We need the male joint that plugs a gas adaptor into a flask. Measure everything from the plane where it joins the adaptor's arm.

At that plane it meets a borosilicate 3.3 tube, 10 mm outside and 7 mm bore, on the same axis. The connection is permanent and gas-tight.

At the other end it fits a 19/26 socket to ISO 383: 18.8 mm at the wide end, taper 1:10, 26 mm long, narrowing away from the arm. Behind the wide end, a joint clip needs a step to bear on. The whole piece may reach 52 mm from the plane.

It holds full vacuum, is seated with about 10 N and pulled out with about 15 N and a twist. It sees solvent vapour, -20 to 100 °C in use and 121 °C in the autoclave. We make 600 a year.

A permanent, gas-tight joint to a borosilicate 3.3 tube is best fused, and that calls for the same glass, or the seam would crack on cooling. The piece is tooled from tube, necked down to the arm's 10 and 7 mm, annealed, and ground before it is joined, with 0.3 mm a side left for the wheel.

The ground face starts 18.5 mm from the seam, which keeps it away from the flame. It follows the standard: 18.8 mm falling to 16.2 mm over 26 mm. One more millimetre of unground tip ends in a rounded lip.

Between neck and joint runs a 17 mm shank. It is 0.9 mm a side below the wide end, and that is the step for the joint clip. Its 13.6 mm bore leaves a 1.7 mm wall. The bore then narrows to 12 mm at the tip, so the glass under the ground taper stays at 2 mm or more. Large radii blend the neck into the shank.

The model, in OpenSCAD:

```openscad
// Cone.

$fn = 96;

TAPER = 1 / 10;  // on the diameter
LIP_R = 0.6;
ARM_D = 10;
ARM_BORE = 7;
SHANK_D = 17;
SHANK_AT = 3;
SHANK_BORE = 13.6;
CONE_D = 18.8;  // ISO 383 cone 19/26
CONE_L = 26;
CONE_AT = 18.5;
CONE_BORE = 12;
TIP_L = 1;
CONE_END = CONE_AT + CONE_L + TIP_L;

function cone_r(z) = (CONE_D - TAPER * (z - CONE_AT)) / 2;

// The end of a room, which runs out over a rounded rim.
function mouth(r, z, radius = LIP_R) =
    [[r, z, radius], [r + radius + 0.1, z], [r + radius + 0.1, z + 1], [0, z + 1]];

// Profiles are lists of [r, z] or, for a rounded corner, [r, z, radius].
function cone_outside() =
    let (tip = CONE_AT + CONE_L)
    [
        [0, 0],
        [ARM_D / 2, 0],
        [ARM_D / 2, SHANK_AT - 1, 1.5],
        [SHANK_D / 2, SHANK_AT + 1, 4],
        [SHANK_D / 2, CONE_AT - 1.2, 1],
        [CONE_D / 2, CONE_AT],
        [cone_r(tip), tip],
        [cone_r(tip) - 0.8, CONE_END, LIP_R],
        [0, CONE_END]
    ];

function cone_room() = concat(
    [
        [0, -1],
        [ARM_BORE / 2, -1],
        [ARM_BORE / 2, SHANK_AT, 2],
        [SHANK_BORE / 2, SHANK_AT + 2.2, 3],
        [SHANK_BORE / 2, CONE_AT, 10]
    ],
    mouth(CONE_BORE / 2, CONE_END)
);

function xy(p) = [p[0], p[1]];
function unit(v) = v / norm(v);

// The arc of radius r that rounds corner p between its neighbours a and b.
function corner(a, p, b, r) =
    let (
        u = unit(a - p),
        v = unit(b - p),
        half = acos(u * v) / 2,
        centre = p + unit(u + v) * r / sin(half),
        start = p + u * r / tan(half) - centre,
        from = atan2(start[1], start[0]),
        sweep = 180 - 2 * half,
        way = u[0] * v[1] - u[1] * v[0] < 0 ? 1 : -1,
        steps = max(2, ceil(sweep * $fn / 360))
    )
    [for (i = [0 : steps])
        let (t = from + way * sweep * i / steps)
        centre + r * [cos(t), sin(t)]];

function rounded(profile) =
    let (n = len(profile))
    [for (i = [0 : n - 1])
        let (p = profile[i])
        each len(p) > 2
            ? corner(xy(profile[(i + n - 1) % n]), xy(p), xy(profile[(i + 1) % n]), p[2])
            : [p]];

module cone() {
    rotate_extrude()
        difference() {
            polygon(rounded(cone_outside()));
            polygon(rounded(cone_room()));
        }
}

cone();
```
